The front 42 mm of a spectacle temple should look like the tortoiseshell acetate front that it meets. This piece covers the titanium tang there. Quantity: 3,000 a year.

Datum: x back from the joint, y inward from your inner face, z from the tang's middle.

- Tang: y -0.7 to -2.4. It is 3.2 mm high from x 0.3 to 12, tapers to 2 mm at x 40, and flares into the arm's shoulder at x 42, at 0.5 mm radius above and below and 0.2 mm on its flat sides.
- Shoulder: 3.4 mm thick, 3.7 mm high, flat inside, two facets meeting in a ridge outside. A fingertip should feel no step.
- End piece: about 5 mm high, ridged likewise outside. It is about 9 mm thick, to hold the hinge, and you meet its outer 3.8 mm. The joint leans 4.5 degrees, top forward.
- Hinge plate: on the tang, 3 mm high, 0.7 mm thick, ending at x 10.2 with 0.8 mm corners. Two M1.2 screws pass through at x 5.5 and 8.5.

The tang takes the bending. Your front end is the temple's open stop and takes 60 N.

To match the front and still wrap a tang that is taller at its front end, the sleeve is one piece of acetate, closed by heat. It is cut from hollow bar, and its facets and recess are milled.

The blank has a straight bore, 1.75 x 3.25 mm, which just passes the tang's head, and its rear end is 0.7 mm too tall. Once it is slid on, a hot die presses that end down to 3.7 mm and closes the bore round the taper. The wider head then keeps the sleeve from coming off, with no glue or lengthwise seam.

Outside it is a straight loft between its neighbours' sections, so the ridge runs through. About 0.6 mm of wall remains at the tang's corners, but it thins to about 0.1 mm at the very rear edge, where the tang's root flares. The plate's recess is 0.7 mm deep, down to the tang, with 0.02 mm of play a side to hold the hinge's angle. Screw holes are 1.3 mm. The slanted end face has about 8.5 mm² of acetate, so 60 N makes 7 MPa.

The part in FreeCAD (millimetres):

```python
"""Left sleeve. One piece of acetate, closed round the tang. The blank has a straight bore, as before it is pressed."""

import math

import FreeCAD as App
import Part
from FreeCAD import Vector

LEFT, RIGHT = 1, -1  # the way along y from that temple to the nose
JOINT_TILT = 4
TEMPLE_SLOPE = 8.5
SLEEVE_L, SLEEVE_H, SEAM_H = 42, 5, 3.7
SLEEVE_T, SEAM_T = 3.8, 3.4
RIDGED = [(1, 0), (1, 0.86), (0.2, 1.14), (-0.6, 0.86), (-0.8, 0.43), (-1, 0)]  # half a section, from inner face to ridge
TANG_T, TANG_W, TANG_ROOT_R, SHOULDER_R = 1.7, 2, 0.5, 0.2  # the spring that grips the head tapers with its load
HEAD_W, HEAD_FROM, HEAD_TO = 3.2, 0.3, 12  # the tang's head
BORE_PLAY, PRESS_IN = 0.05, 0.7  # the sleeve slides on over the head; a hot die then presses its seam end so much lower
PLATE_SCREWS_X = (5.5, 8.5)  # their ends lie flush with the facets
PLATE_W, PLATE_T, PLATE_END, PLATE_R, PLATE_PLAY = 3, 0.7, 10.2, 0.8, 0.02
PLATE_HOLE = 1.3


def centred_box(length, width, height, centre):
    return Part.makeBox(length, width, height, centre - Vector(length, width, height) * 0.5)


def section(x, height, thick):
    """The temple across x, ridged, with its inner face at y = 0."""
    ring = RIDGED[1:] + [(u, -v) for u, v in RIDGED[-2::-1]] + RIDGED[1:2]
    points = [Vector(x, (u - 1) * thick / 2, v * height / 2) for u, v in ring]
    edges = []
    for k in range(0, len(points) - 1, 2):
        curve = Part.BezierCurve()
        curve.setPoles(points[k : k + 3])
        edges.append(curve.toShape())
    return Part.Wire(edges)


def tang():
    """Flat and tapered, with a radius all round its root."""
    root_x, root_z = SLEEVE_L - TANG_ROOT_R, TANG_W / 2 + TANG_ROOT_R
    root_start = Vector(root_x, 0, TANG_W / 2)
    root_mid = Vector(
        root_x + TANG_ROOT_R * math.sin(math.pi / 4), 0, root_z - TANG_ROOT_R * math.cos(math.pi / 4)
    )
    root_end = Vector(SLEEVE_L, 0, root_z)
    outline = Part.makePolygon(
        [
            Vector(HEAD_FROM, 0, 0),
            Vector(HEAD_FROM, 0, HEAD_W / 2),
            Vector(HEAD_TO, 0, HEAD_W / 2),
            Vector(SLEEVE_L - 2, 0, TANG_W / 2),
            root_start,
        ]
    )
    half = outline.Edges + [
        Part.Arc(root_start, root_mid, root_end).toShape(),
        Part.LineSegment(root_end, Vector(SLEEVE_L, 0, 0)).toShape(),
    ]
    other_half = [edge.mirror(Vector(0, 0, 0), Vector(0, 0, 1)) for edge in half]
    body = Part.Face(Part.Wire(half + other_half)).extrude(Vector(0, -SEAM_T, 0))

    for way in (1, -1):
        y = -PLATE_T - TANG_T / 2 + way * (TANG_T + SEAM_T) / 2
        side = centred_box(2 * SLEEVE_L, SEAM_T, 2 * HEAD_W, Vector(0, y, 0))
        upright = [edge for edge in side.Edges if edge.BoundBox.ZLength > HEAD_W]
        body = body.cut(side.makeFillet(SHOULDER_R, upright))
    return body


hand = LEFT
blank = False

ends = (-0.5, SLEEVE_H, SLEEVE_T), (SLEEVE_L, SEAM_H + PRESS_IN * blank, SEAM_T)
sleeve = Part.makeLoft([section(*end) for end in ends], True, False)

# the joint, as the temple sees it
mitre = centred_box(SLEEVE_H, 3 * SLEEVE_T, 3 * SLEEVE_H, Vector(-SLEEVE_H / 2, 0, 0))
mitre = mitre.rotated(Vector(0, 0, 0), Vector(0, 1, 0), JOINT_TILT - TEMPLE_SLOPE)
sleeve = sleeve.cut(mitre)

bore = Vector(0, -PLATE_T - TANG_T / 2, 0)
if blank:
    sleeve = sleeve.cut(centred_box(3 * SLEEVE_L, TANG_T + BORE_PLAY, HEAD_W + BORE_PLAY, bore))
else:
    sleeve = sleeve.cut(centred_box(HEAD_TO, TANG_T, HEAD_W, bore)).cut(tang())

plate = Part.makeBox(
    PLATE_END + PLATE_PLAY + 1,
    PLATE_T,
    PLATE_W + 2 * PLATE_PLAY,
    Vector(-1, -PLATE_T, -PLATE_W / 2 - PLATE_PLAY),
)
corners = [edge for edge in plate.Edges if edge.BoundBox.XMin > 0 and edge.BoundBox.YLength > PLATE_T / 2]
plate = plate.makeFillet(PLATE_R + PLATE_PLAY, corners)
sleeve = sleeve.cut(plate)
for x in PLATE_SCREWS_X:
    sleeve = sleeve.cut(Part.makeCylinder(PLATE_HOLE / 2, 2 * SLEEVE_T, Vector(x, 0, 0), Vector(0, -1, 0)))
sleeve = sleeve.removeSplitter()

result = sleeve.mirror(Vector(0, 0, 0), Vector(0, 1, 0)) if hand == RIGHT else sleeve
Part.show(result)
```
